Inside a robot arm, a bundle of cables and air hoses must be held firmly beside a moving joint, so that only the free length beyond twists. The holder sits on a flat seat with two M4 threads 13 mm apart. From the midpoint between them, the bundle's axis passes 23 mm to the side and 24 to 26 mm off the seat's plane; at two of the four places it lies beyond the seat, reached through an opening beside it. At one of these the opening's edge runs 11 mm from the line of the screws, and 4 mm past the midpoint it turns away into a corner of 14 mm radius. The bundle is 13 to 15 mm thick and runs square to the seat at three places, and parallel to the line of the screws at the fourth. Cable ties up to 5 mm wide hold it, and must not slip along. Allow for a 50 N pull, along the bundle or away from the holder. The space is closed but greasy. We need 6,000 a year, all alike.

One angle can serve all four places if it takes a tie in two directions. I cut it by laser from 2 mm S355, bend it once, tumble it and zinc plate it. The tumbler rounds its edges by about 0.3 mm; left sharp, they would chafe the bundle and the ties.

The foot has two 4.5 mm holes. The leg's outer face stands 16 mm from their line, so a 13 to 15 mm bundle lying against it has its axis at about 23 mm. The leg is 32 mm high and 24 mm wide. Near its end, two notches leave a neck 12 mm wide and 6 mm long behind a 3 mm head. A tie round the neck can't slip off. Where the bundle crosses the leg, the tie goes through a 7 × 3 mm slot below the neck and over the head.

A 50 N pull at 25 mm bends the foot across its holes, where 15 mm of width remains: 50 × 25 / (15 × 2² / 6) = 125 MPa, well under the steel's 355 MPa. The bend has a 2 mm inner radius. Where the bundle lies beyond the seat, the angle is turned over and its leg goes through the opening. There a bend 24 mm wide would foul the 14 mm corner by about 0.5 mm. A notch 4 mm deep at each end of the bend narrows it to 16 mm, which is still more than the 15 mm across the holes. It clears the corner by 0.4 mm, more than the 0.25 mm that the screws' play lets the angle shift.

CAD program (FreeCAD, mm):

```python
"""Cable bracket."""

import math

import FreeCAD as App
import Part
from FreeCAD import Vector

CLEAR = {3: 3.4, 4: 4.5, 5: 5.5, 6: 6.6, 8: 9, 10: 11}
BRACKET_W = 24
BRACKET_T = 2
BEND_W = 16  # across the bend, to clear the rounded corner of an opening
BRACKET_HOLES = 13
BRACKET_SIZE = {"base": (16, 70), "turret": (16, 32), "arm": (16, 32), "elbow": (16, 32), "forearm": (16, 32), "wrist": (13, 26)}  # screws to the leg's outside, leg
TIE_BAR, TIE_NECK, TIE_NOTCH, TIE_SLOT = 6, 12, 6, (7, 3)  # from the leg's end to the middle of the tie; neck across, and along


def tie_cuts(end, t):
    cuts = []
    depth = BRACKET_W - TIE_NECK
    for s in (1, -1):
        notch = Part.makeBox(t, depth, TIE_NOTCH, Vector(0, s * BRACKET_W / 2 - depth / 2, end - TIE_BAR - TIE_NOTCH / 2))
        cuts.append(notch.makeFillet(1, [e for e in notch.Edges if e.BoundBox.XLength > t / 2]))

    r = TIE_SLOT[1] / 2
    y = TIE_SLOT[0] / 2 - r
    z = end - TIE_BAR - TIE_NOTCH - r
    slot = Part.Wire([
        Part.LineSegment(Vector(0, -y, z - r), Vector(0, y, z - r)).toShape(),
        Part.Arc(Vector(0, y, z - r), Vector(0, y + r, z), Vector(0, y, z + r)).toShape(),
        Part.LineSegment(Vector(0, y, z + r), Vector(0, -y, z + r)).toShape(),
        Part.Arc(Vector(0, -y, z + r), Vector(0, -y - r, z), Vector(0, -y, z - r)).toShape(),
    ])
    cuts.append(Part.Face(slot).extrude(Vector(t, 0, 0)))
    return cuts


def cable_bracket(reach, leg, t=BRACKET_T):
    """An angle with a hammer head for the cable tie; the tumbler rounds its edges by 0.3, too little to draw"""
    def point(x, z):
        return Vector(x, -BRACKET_W / 2, z)

    def line(a, b):
        return Part.LineSegment(point(*a), point(*b)).toShape()

    # both radii of the bend share one centre
    cx, cz = reach - 2 * t, 2 * t
    k = math.sqrt(0.5)
    section = Part.Wire([
        line((-7, 0), (cx, 0)),
        Part.Arc(point(cx, 0), point(cx + 2 * t * k, cz - 2 * t * k), point(reach, cz)).toShape(),
        line((reach, cz), (reach, leg)),
        line((reach, leg), (reach - t, leg)),
        line((reach - t, leg), (reach - t, cz)),
        Part.Arc(point(reach - t, cz), point(cx + t * k, cz - t * k), point(cx, t)).toShape(),
        line((cx, t), (-7, t)),
        line((-7, t), (-7, 0)),
    ])
    bracket = Part.Face(section).extrude(Vector(0, BRACKET_W, 0))

    corners = []
    for e in bracket.Edges:
        c = e.CenterOfMass
        if abs(abs(c.y) - BRACKET_W / 2) < 1e-4 and (abs(c.x + 7) < 1e-4 or abs(c.z - leg) < 1e-4):
            corners.append(e)
    bracket = bracket.makeFillet(2, corners)

    cuts = [Part.makeCylinder(CLEAR[4] / 2, t + 2, Vector(0, s * BRACKET_HOLES / 2, -1)) for s in (1, -1)]
    cuts += [c.translated(Vector(reach - t, 0, 0)) for c in tie_cuts(leg, t)]
    size, width = 4 * t + 2, BRACKET_W - BEND_W
    for s in (1, -1):  # notches at the ends of the bend, 1 longer than it each way
        cuts.append(Part.makeBox(size, width, size, Vector(reach - size / 2, s * BRACKET_W / 2 - width / 2, -size / 2)))
    for c in cuts:
        bracket = bracket.cut(c)
    return bracket.removeSplitter()


result = cable_bracket(*BRACKET_SIZE['arm'])
Part.show(result)
```
